The pelvis of a walking robot is a sandwich of two horizontal aluminium plates, with belt drives running between them. We need the pieces that hold the plates apart: the upper plate's underside must stand 24 mm above the lower plate's top face, and parallel to it. At each of eight places an M4 screw comes down through the upper plate into a thread in the lower one and clamps with about 6 kN. Bending of the waist adds up to 0.9 kN of push or pull at the worst place. Keep within 20 mm across, centred on the screw. Eight are needed a year, for indoor use.

The screw already provides the tie, so this piece only has to carry compression and set the distance. A plain tube round the screw does both.

The bore is 4.5 mm, normal clearance for M4. The outside is 10 mm, half the room allowed. After the 0.3 mm edge chamfers, each end bears on π/4 × (9.4² − 4.5²) = 53 mm². Clamp and push together give 6,900 / 53 = 130 MPa, about half the yield of 6061-T6. The clamp also exceeds the 0.9 kN pull, so the joint stays closed.

It is turned from bar. The length of 24 mm is the size that matters: all eight must match, or the plates are bent as the screws are tightened. Both ends are alike, so it can't be fitted upside down.

The model, in build123d:

```python
"""Pillar."""

from build123d import *

CLEARANCE = {2: 2.4, 2.5: 2.9, 3: 3.4, 4: 4.5, 5: 5.5}  # ISO 273 medium
PILLAR_D, PILLAR_H = 10, 24


def chamfered(*profile):
    """A turned profile (r, z), where a third number chamfers that corner."""
    points = []
    for before, here, after in zip(profile[-1:] + profile[:-1], profile, profile[1:] + profile[:1]):
        tip = Vector(*here[:2])
        ends = [tip + (Vector(*other[:2]) - tip).normalized() * here[2] for other in (before, after)] if len(here) > 2 else [tip]
        points += [(round(p.X, 4), round(p.Y, 4)) for p in ends]
    return points


def turn(profile, mode=Mode.ADD):
    revolve(Face(Wire.make_polygon([(r, 0, z) for r, z in profile])), Axis.Z, mode=mode)


PILLAR = chamfered((CLEARANCE[4] / 2, 0), (PILLAR_D / 2, 0, 0.3), (PILLAR_D / 2, PILLAR_H, 0.3), (CLEARANCE[4] / 2, PILLAR_H))

with BuildPart() as pillar:
    turn(PILLAR)

result = pillar.part
```
